The lid of a shuttle's battery box closes it, lifts it and holds it down in its tray.

Datum: the middle of the box's underside.
- The open box is 367 long and 154 wide, with side walls 114.5 high. Each end has M3 threads 40 mm either side of the middle, 14 up.
- Cell terminals reach 111.5 up; a 1 mm insulating sheet goes over them.
- Two folding handles, 12 high when folded, with M5 bosses at 168 along and 67 across.
- A 30 mm power socket in one end, 20 to one side and 92 up.
- The tray has M6 threads at 197 along, at both ends, and a 6 mm peg at the socket's end, 50 to the other side. The box must fit one way only.
- A deck passes 134 up.

The battery weighs about 15 kg. Make 150 a year.

Closing, lifting and holding down can all be done by one folded sheet. I use 1.5 mm DC01, laser-cut and bent four times to a hat section, then powder coated.

The top rests on the box's side walls, and its underside at 114.5 clears the terminals with the insulating sheet in place. Its upper face is at 116, so the folded handles end at 128, 6 mm under the deck. The ends come down outside the box and are screwed to it low down, so a lift at the handles goes down both ends into the box: 150 N over four M3 screws is under 40 N each.

Below, 20 mm feet turn outward and take one M6 screw each. Only the foot at the socket's end has a hole for the peg, 7 mm for a 6 mm pin. Turned round, the battery won't sit down, and its plug can't end up on the wrong side.

The part in OpenSCAD (millimetres):

```openscad
// Battery lid.

$fn = 96;

CASE_L = 370;
CASE_W = 154;
CASE_H = 116;
CASE_T = 1.5;
LID_FOOT = 20;
LID_SCREW_Y = 40;
LID_SCREW_Z = 14;
HOLD_X = CASE_L / 2 + 12;
PEG_AT = [HOLD_X, 50];  // only one of the lid's feet has a hole for it
PEG_D = 6;
HANDLE_X = 155;
HANDLE_SCREW = [13, 67];
SOCKET_Y = -20;
SOCKET_Z = 92;
SOCKET_D = 30;
CLEAR_3 = 3.4;
CLEAR_5 = 5.5;
CLEAR_6 = 6.6;
SIDES = [1, -1];

end = CASE_L / 2 - CASE_T;
toe = CASE_L / 2 + LID_FOOT;
eps = 1;

// The area below one face of the sheet, running on past the toes and the floor.
module below(x, top, foot, r_top, r_foot) {
    far = toe + 10;
    offset(r = -r_foot) offset(delta = r_foot)
        offset(r = r_top) offset(delta = -r_top)
            polygon([
                [-far, -10], [far, -10], [far, foot], [x, foot],
                [x, top], [-x, top], [-x, foot], [-far, foot]
            ]);
}

// The section of the lid; thin sheet is bent at a radius of one thickness.
module folded() {
    intersection() {
        difference() {
            below(end + CASE_T, CASE_H, CASE_T, 2 * CASE_T, CASE_T);
            below(end, CASE_H - CASE_T, 0, CASE_T, 2 * CASE_T);
        }
        translate([-toe, -eps]) square([2 * toe, CASE_H + 2 * eps]);
    }
}

// A section in x and z, drawn out along y to both sides.
module across_y(length) {
    rotate([90, 0, 0])
        linear_extrude(height = length, center = true)
            children();
}

module hole(d) {
    translate([0, 0, -eps]) cylinder(d = d, h = CASE_H + 2 * eps);
}

difference() {
    across_y(CASE_W) folded();

    for (s = SIDES)
        translate([0, s * LID_SCREW_Y, LID_SCREW_Z])
            rotate([0, 90, 0])
                cylinder(d = CLEAR_3, h = CASE_L + 2 * eps, center = true);

    translate([0, SOCKET_Y, SOCKET_Z])
        rotate([0, 90, 0])
            cylinder(r = SOCKET_D / 2 + 0.2, h = CASE_L);

    for (s = SIDES)
        translate([s * HOLD_X, 0]) hole(CLEAR_6);

    translate(PEG_AT) hole(PEG_D + 1);

    for (sx = SIDES, sy = SIDES)
        translate([sx * (HANDLE_X + HANDLE_SCREW[0]), sy * HANDLE_SCREW[1]])
            hole(CLEAR_5);
}
```
